Four uprights carry the tower of an indoor delivery robot, between a deck and a head plate.

Measured up from the deck's top face (mm):
- The head plate's underside is at 666. Deck (4 thick) and head plate (3 thick) are each held by one M5 × 16 screw on the post's axis.
- A 3 mm side plate bolts to one face with M5 at 36, 326 and 626.
- On the two rear posts a 3 mm back plate bolts to the next face with M5 at 71, 351 and 591.
- The plates' holes may sit up to 0.5 off these heights.
- Load: when the robot hits a sill, the tower rocks and pulls on a post with about 500 N.
- Room: 20.3 between the side plate and the outer cover's rib.
- All four positions take the same part; 9,600 a year.

Bolting on two neighbouring faces, at heights that may be 0.5 mm off, points to slotted profile: the nuts slide to where the plates need them, and no cross holes are drilled. The 20 × 20 mm size with a 6 mm slot fits the 20.3 mm of room, and all four faces are alike, so front and rear posts are one part.

The post is 6063-T6, sawn to 666 mm. Its core has a 4.2 mm bore, which is the tapping size for M5, so each end is only tapped, 16 mm deep. An M5 × 16 screw then engages 12 mm through the deck and 13 mm through the head plate. At 500 N the thread in the aluminium sees under 5 MPa of shear.

The model, in FreeCAD:

```python
"""Post."""

import FreeCAD as App
import Part
from FreeCAD import Vector

UP = Vector(0, 0, 1)
DOWN = Vector(0, 0, -1)
SILL_Z = 274
POST = 20
POST_THREAD_L = 16
POST_SLOT = 6.2
POST_LIP = 1.8
POST_GROOVE = 11
POST_CORE = 8
HEAD_Z = 940
PITCH = {3: 0.5, 4: 0.7, 5: 0.8, 6: 1, 10: 1.5}


def peg(point, way, d, length):
    """A pin, boss or hole from point along way."""
    return Part.makeCylinder(d / 2, length, point, way)


def post_profile(length):
    lip, floor = POST / 2 - POST_LIP, POST_CORE / 2
    body = Part.makeBox(POST, POST, length, Vector(-POST / 2, -POST / 2, 0))
    body = body.makeFillet(1.5, [e for e in body.Edges if abs(e.CenterOfMass.z - length / 2) < 0.01])
    half = [(POST, POST_SLOT / 2), (lip, POST_SLOT / 2), (lip, POST_GROOVE / 2), (lip - 1.6, POST_GROOVE / 2), (floor, 2.9)]
    points = [Vector(x, y, 0) for x, y in half + [(x, -y) for x, y in half[::-1]]]
    slot = Part.Face(Part.makePolygon(points + points[:1])).extrude(Vector(0, 0, length))
    slots = [slot.rotated(Vector(0, 0, 0), UP, 90 * i) for i in range(4)]
    core = peg(Vector(0, 0, 0), UP, 5 - PITCH[5], length)
    return body.cut(slots + [core])


length = HEAD_Z - SILL_Z
post = post_profile(length)
post = post.cut([peg(Vector(0, 0, 0), UP, 5, POST_THREAD_L), peg(Vector(0, 0, length), DOWN, 5, POST_THREAD_L)])

result = post.removeSplitter()
Part.show(result)
```
